Boiled-over liquid must not run under a gas hob's control panel, where mains switches sit. The panel's 0.6 mm sheet edge stands 1 mm above a flat steel top, held there by six screwed bushes, and follows a closed line through (-48.8, -240.5), (272.5, -240.5), (272.5, -172.5) and (-9.5, -172.5), measured from the hob's centre, with 5 mm corner radii. Behind the panel a well begins at y = -170, and inside it raised dams round the taps reach back to y = -177; the seal must fill the gap between, stay put while the panel is lowered, and survive warm, greasy water, at 50,000 a year.

The gap is 1 mm and the panel's edge is thin, so the seal has to be soft and wider than the edge. I use closed-cell foam 1.5 mm thick, which the bushes squeeze by a third. Closed cells don't soak up water.

It is a single ring, so there are no butt joints to leak. It is 4 mm wide: 0.8 mm shows outside the panel's edge and 3.2 mm lies inside, which leaves the edge on foam if the panel sits slightly off. Behind the knobs the ring runs from y = -175.7 to -171.7, between the dams and the well.

A steel-rule die cuts it from self-adhesive sheet. The adhesive holds it on the top before the panel comes down.

The part in CadQuery (millimetres):

```python
"""Panel gasket."""

from math import radians, tan
import cadquery as cq


def run(rise, angle):
    """How far a wall that leans by this angle moves sideways."""
    return rise * tan(radians(angle))


PANEL_LEFT, PANEL_RIGHT, PANEL_FRONT, PANEL_REAR = -9.5, 272.5, -240.5, -172.5
PANEL_GASKET_W = 4
PANEL_GASKET_OUT = 0.8
PANEL_GASKET_T = 1.5
PANEL_CORNER = 5
SLANT = 30  # lean of the panel's left end from the y axis
PANEL_OUTLINE = [
    (PANEL_LEFT - run(PANEL_REAR - PANEL_FRONT, SLANT), PANEL_FRONT),
    (PANEL_RIGHT, PANEL_FRONT),
    (PANEL_RIGHT, PANEL_REAR),
    (PANEL_LEFT, PANEL_REAR),
]


def rounded(corners, radius, grow=0):
    """Outline through corners (x, y), rounded by radius, grown all round."""
    return (
        cq.Workplane("XY")
        .polyline(corners)
        .close()
        .offset2D(-radius, "intersection")
        .offset2D(radius + grow, "arc")
    )


gasket = (
    rounded(PANEL_OUTLINE, PANEL_CORNER, PANEL_GASKET_OUT)
    .extrude(PANEL_GASKET_T)
    .cut(rounded(PANEL_OUTLINE, PANEL_CORNER, PANEL_GASKET_OUT - PANEL_GASKET_W).extrude(PANEL_GASKET_T))
)

result = gasket
```
